A van's power electronics hang between four frame posts, just above its battery. Design the platform that they stand on.

- Datum: middle of its top; x lengthwise, y across.
- Post faces are at x = ±375. M6 rivet nuts in them, with heads 1.5 proud, lie at y = ±375, 17 below the top. The platform must slide in along y.
- The battery's lid is 31 below the top, and the heads of its screws are 28.8 below. The battery slides out along y.
- A welded ladder of 20 mm aluminium tubes, 739 (x) by 699 (y), supports it from below.
- M5 patterns: 176 x 126 at (230, 170); 176 x 106 at (-30, 230); 146 x 66 at (-240, 40); 76 x 46 at (280, -60); 226 x 166 at (40, -200).
- Battery strap: 4.8 mm tapping screws at (-265, 183) and (-265, 317).
- Load 11 kg at 2.5 g. 300 a year.

The screws enter the posts lengthwise and below the top, so the sheet needs edges that turn down. A shallow pan, laser cut and bent from 2 mm aluminium, gives these and weighs little. 5052 bends without cracking and welds to the ladder.

It is 743 mm long. That leaves 2 mm to each rivet nut's head for sliding in, which shims then fill. Inside the folds there are 739 mm, just what the ladder needs. That leaves no play for a ladder welded beforehand, so its tubes go in one by one: first the two along y, against the folds, then those between them, cut to fit. The pan is 790 mm wide, so the screws at ±375 mm have metal round them.

The edges reach 26 mm down. This covers the ladder, puts 9 mm of metal below each screw's centre and stays 5 mm above the battery's lid and 2.8 mm above the screw heads that pass under it. The pan weighs 3.5 kg and the ladder about 1.2 kg. At 2.5 g they and the load put (11 + 3.5 + 1.2) x 9.81 x 2.5 = 385 N on the four screws, 96 N each on average. The units don't load them evenly, but even one M6 screw could carry it all.

The folds stop short of the corners, so they need no corner welds. Unit holes are 5.5 mm, the strap's 3.8 mm.

The part in CadQuery (millimetres):

```python
"""Electrical tray. Drawn upside down: its top is z = 0."""

import cadquery as cq

LEFT, RIGHT = -1, 1
SIDES = {"left": LEFT, "right": RIGHT}
TUBE = 50
RAIL_Y = 375
BAY_X = 400
PILOT = 3.8
CLEAR = {3: 3.4, 4: 4.5, 5: 5.5, 6: 6.6, 8: 9, 10: 10.2, 12: 13}
TRAY_Z, TRAY_T, TRAY_LIP, TRAY_HALF_Y = 504, 2, 26, 395
TRAY_SCREW_Z, TRAY_PLAY, RIVET_NUT_T = TRAY_Z - 17, 2, 1.5  # shims fill the play to the posts' rivet nuts once the tray is in
TRAY_L = 2 * (BAY_X - RIVET_NUT_T - TRAY_PLAY) - TUBE
TRAY_UNITS = {"Motor controller": (200, 150, 60, (230, 170)), "Converter": (200, 130, 55, (-30, 230)), "Fuse box": (170, 90, 35, (-240, 40)),
              "Parking brake controller": (100, 70, 30, (280, -60)), "Board case": (250, 190, 76, (40, -200))}
BACKUP, BACKUP_AT = (151, 98, 94), (-265, 250)


def corners_of(length, width, centre=(0, 0)):
    return [(centre[0] + i * length / 2, centre[1] + j * width / 2) for i in (-1, 1) for j in (-1, 1)]


def shifted(places, by):
    return [(x + by[0], y + by[1]) for x, y in places]


def folded(across, along, height, t, r):
    """A sheet on z = 0 with its two edges at the ends of x folded up; bends have the inner radius r."""
    centered = (True, True, False)
    inside = (
        cq.Workplane("XY", origin=(0, 0, t))
        .box(across - 2 * t, along, height, centered=centered)
        .edges("|Y and <Z")
        .fillet(r)
    )
    return (
        cq.Workplane("XY")
        .box(across, along, height, centered=centered)
        .edges("|Y and <Z")
        .fillet(r + t)
        .cut(inside)
    )


def pan(length, width, height, t):
    """A sheet on z = 0 with its four edges folded up, and its corners relieved."""
    ends = folded(length, width - 6 * t, height, t, t)
    sides = folded(width, length - 6 * t, height, t, t).rotate((0, 0, 0), (0, 0, 1), 90)
    return ends.union(sides)


def unit_holes(length, width, centre=(0, 0)):
    return corners_of(length - 24, width - 24, centre)


def over(places):
    return [(x, -y) for x, y in places]


STRAP_HOLES = [(0, k * (BACKUP[1] / 2 + 18)) for k in (-1, 1)]

UNIT_HOLES = [p for length, width, _, place in TRAY_UNITS.values() for p in over(unit_holes(length, width, place))]

result = (
    pan(TRAY_L, 2 * TRAY_HALF_Y, TRAY_LIP, TRAY_T)
    .copyWorkplane(cq.Workplane("XY", origin=(0, 0, TRAY_LIP)))
    .pushPoints(UNIT_HOLES)
    .hole(CLEAR[5], 2 * TRAY_LIP)
    .copyWorkplane(cq.Workplane("XY", origin=(0, 0, TRAY_LIP)))
    .pushPoints(over(shifted(STRAP_HOLES, BACKUP_AT)))
    .hole(PILOT, 2 * TRAY_LIP)
    .copyWorkplane(cq.Workplane("YZ", origin=(BAY_X, 0, 0)))
    .pushPoints([(side * RAIL_Y, TRAY_Z - TRAY_SCREW_Z) for side in SIDES.values()])
    .hole(CLEAR[6], 2 * BAY_X)
)
```
